Two mirrored halves, joined on a middle plane, form the yoke that joins a 3-tonne hoist's top hook to its body and to the fixed end of its load chain; this is one half, and at 160% load it takes 23.5 kN from the hook and passes half of that to each pin. From the 21.8 mm body pin, with y along the hook's shank, the chain's 8.8 mm pin lies at x 77, y 10 and holds a chain of 7.1 mm wire and 23.5 mm width hanging toward -y, while the hook's 25 mm shank stands at x 34 and its 36 mm head, 10 mm high, must swivel with its bearing face at y 39. The body's plates are 40 mm apart, leaving free width only above y 20 where x exceeds 10, and between them lie a 22 mm roller at (20, -30) and a 13 mm stay at (60, -16); 3,000 a year, for damp and dusty sheds.

The hook's head is wider than its shank, so the yoke closes round it in halves. Each is drop-forged in 42CrMo4 with 7 degrees of draft, and the seat, link recesses and holes are machined.

The hook stands close to midway between the pins, so the loaded yoke hangs nearly upright. Its seat is a half drum of 48 mm diameter, above the plates. The 10 mm flange below is about 38 mm deep there. Taken alone, it sees 11.8 kN x 34 mm = 400 N m, or about 170 MPa. Its lower edge passes the roller and the stay by 4 mm.

The body pin's boss is 19.3 mm high, 0.7 mm short of the plate. Its bore is 22.5 mm, because the halves are drilled and hardened apart and won't line up exactly.

At the chain pin, a 4.25 mm recess in each half makes an 8.5 mm slot for the end link. Below it, 12.5 mm recesses give the next link room to lie crosswise. Two 9 mm holes, one on each side of the hook, take M8 screws.

CAD program (build123d, mm):

```python
"""Front yoke."""

from functools import cache, reduce
from math import cos, radians, sin, tan
from build123d import *

GAP = 40
HOOK_PIN_D = 22
ROUGH_PLAY = 0.7
SHANK_D = 25
HEAD_D = 36
HEAD_H = 10
SEAT_WALL = 10
SHANK_FILLET = 2
DRAFT = 7
YOKE = [(-20, -26, 18), (50, -5, 20), (102, -7, 16), (79, 49, 10), (14, 49, 20), (-18, 40, 11), (-14, 18, 15)]
YOKE_SCREWS, CHAIN_PIN_AT, CHAIN_PIN_D, SWIVEL_AT = [(-4, 33), (70, 39)], (77, 10), 9, (34, 49)
FLANGE_T, BOSS_D, BOSS_L, PIN_BOSS_R, CHAIN_BOSS_R, CHAIN_BOSS_H = 10, 48, 27, 17, 14, 18
YOKE_BORE = HOOK_PIN_D + 0.5  # it hangs loose on the pin, since its halves are drilled and hardened apart


def radial(radius, angle, centre=(0, 0)):
    return centre[0] + radius * cos(radians(angle)), centre[1] + radius * sin(radians(angle))


def turned(*points):
    """A half section of (radius, z) or (radius, z, fillet) points, revolved about Z."""
    with BuildPart() as part:
        with BuildSketch(Plane.XZ):
            add(rounded([(*point, 0)[:3] for point in points]))
        revolve(axis=Axis.Z)
    return part.part


def rounded(corners):
    """An outline from (x, y, radius) corners."""
    with BuildSketch() as outline:
        Polygon(*[c[:2] for c in corners], align=None)
        for x, y, radius in corners:
            if radius:
                fillet(outline.vertices().sort_by_distance((x, y, 0))[0], radius)
    return outline.sketch


INSIDE = GAP / 2 - ROUGH_PLAY


def swivel_boss():
    """Half a drum along -Y from the face where the hook's shank comes out."""
    with BuildPart() as boss:
        with BuildSketch(Plane.YZ):
            Trapezoid(BOSS_L + BOSS_D * tan(radians(DRAFT)) / 2, BOSS_D, 90 - DRAFT, align=(Align.MAX, Align.MIN))
        extrude(amount=BOSS_D, both=True)
        Cylinder(BOSS_D / 2, 3 * BOSS_L, rotation=(90, 0, 0), mode=Mode.INTERSECT)
        fillet(boss.edges().filter_by(GeomType.ELLIPSE), 3)
    return boss.part


SEAT_BORE, SEAT_ROOM, SEAT_DEPTH = SHANK_D + 0.5, HEAD_D + 1, SEAT_WALL + HEAD_H + 1


def swivel_seat():
    return Rot(X=90) * turned((0, -5), (SEAT_BORE / 2, -5), (SEAT_BORE / 2, SEAT_WALL - SHANK_FILLET), (SEAT_BORE / 2 + SHANK_FILLET, SEAT_WALL),
                              (SEAT_ROOM / 2, SEAT_WALL), (SEAT_ROOM / 2, SEAT_DEPTH), (0, SEAT_DEPTH))


def pad(outline, height):
    """A forged pad with draft and a round edge."""
    with BuildPart() as part:
        extrude(outline, height, taper=DRAFT)
        fillet(part.edges().group_by(Axis.Z)[-1], 2)
    return part.part


def blend(forging, boss, radius=2):
    """The forging with a boss run into it."""
    with BuildPart() as both:
        add(forging)
        add(boss)
        fillet([edge for edge in new_edges(forging, boss, combined=both.part) if (edge @ 0.5).Z > 1], radius)
    return both.part


@cache
def yoke_forging():
    with BuildSketch(Pos(-1, -1)) as pin_boss:
        Circle(PIN_BOSS_R)
    with BuildSketch(Pos(CHAIN_PIN_AT)) as chain_boss:
        Circle(CHAIN_BOSS_R)
    bosses = pad(pin_boss.sketch, INSIDE), pad(chain_boss.sketch, CHAIN_BOSS_H), Pos(SWIVEL_AT) * Pos(Y=0.5) * swivel_boss()
    return reduce(blend, bosses, pad(rounded(YOKE), FLANGE_T))


LINK_ROOMS = [(0, 29, 4.25), (18, 18, 12.5)]  # below the chain pin, width, depth: for the first two links
LINK_AIM = -93  # the fall swings freely from its unloaded lean to its line under load


@cache
def make_front_yoke():
    with BuildPart() as yoke:
        add(yoke_forging())
        add(Pos(SWIVEL_AT) * swivel_seat(), mode=Mode.SUBTRACT)
        for below, width, depth in LINK_ROOMS:
            with BuildSketch():
                SlotCenterPoint(radial(below + 20, LINK_AIM, CHAIN_PIN_AT), radial(below, LINK_AIM, CHAIN_PIN_AT), width)
            extrude(amount=depth, mode=Mode.SUBTRACT)
        Hole(YOKE_BORE / 2)
        with Locations(CHAIN_PIN_AT, *YOKE_SCREWS):
            Hole(CHAIN_PIN_D / 2)
    return yoke.part


result = make_front_yoke()
```
